A drone's radio receiver has a small cased aerial, 55 × 10 × 4 mm and 2 g, which should stand clear of the frame and rise at 42° from it. Design the foot that holds it by its lower end on top of a flat plate. The aerial pushes in along its own length, and its 1.2 mm lead leaves from that lower end. The foot is held with adhesive tape, with no holes in the plate. It must not shield the aerial. We need 60 a year.

Nothing here carries real load, but the slanted pocket would be awkward to mill. Sintered PA12 makes it in one piece with no tooling, and nylon doesn't shield a radio aerial.

The body is a wedge with a flat base, 15.8 × 14 mm, which gives the tape its area. A pocket slopes up through it at 42° and grips the last 12 mm of the aerial, leaving 43 mm standing free. It is 10.3 × 4.3 mm, so the case slides in with 0.3 mm of play and is fixed with adhesive tape. The walls round it are about 1.9 mm, thick enough to survive handling. A 2 mm hole through the back lets the lead out.

The model, in build123d:

```python
"""Aerial foot."""

import math
from build123d import *

AERIAL = (55, 10, 4)
AERIAL_RISE = 42
PRINT_PLAY = 0.3
FROM = (Align.MIN, Align.CENTER, Align.CENTER)


def polar(r, angle, centre=(0, 0)):
    return centre[0] + r * math.cos(math.radians(angle)), centre[1] + r * math.sin(math.radians(angle))


AERIAL_SEAT = Pos(0, 0, 1) * Rot(0, -AERIAL_RISE, 0) * Pos(2, 0, AERIAL[2] / 2 + 2)

length, width, thick = 14, AERIAL[1] + 4, AERIAL[2] + 4
with BuildPart() as foot:
    with BuildSketch(Plane.XZ):
        seat = polar(length, AERIAL_RISE, (0, 1))
        Polygon((0, 0), (seat[0], 0), seat, polar(thick, AERIAL_RISE + 90, seat), polar(thick, AERIAL_RISE + 90, (0, 1)), (polar(thick, AERIAL_RISE + 90)[0], 0), align=None)
    extrude(amount=width / 2, both=True)
    with Locations(AERIAL_SEAT):
        Box(AERIAL[0], AERIAL[1] + PRINT_PLAY, AERIAL[2] + PRINT_PLAY, align=FROM, mode=Mode.SUBTRACT)
    with Locations(AERIAL_SEAT.position):
        Cylinder(1, 10, rotation=(0, 90, 0), mode=Mode.SUBTRACT)  # for the aerial's lead

result = foot.part
```
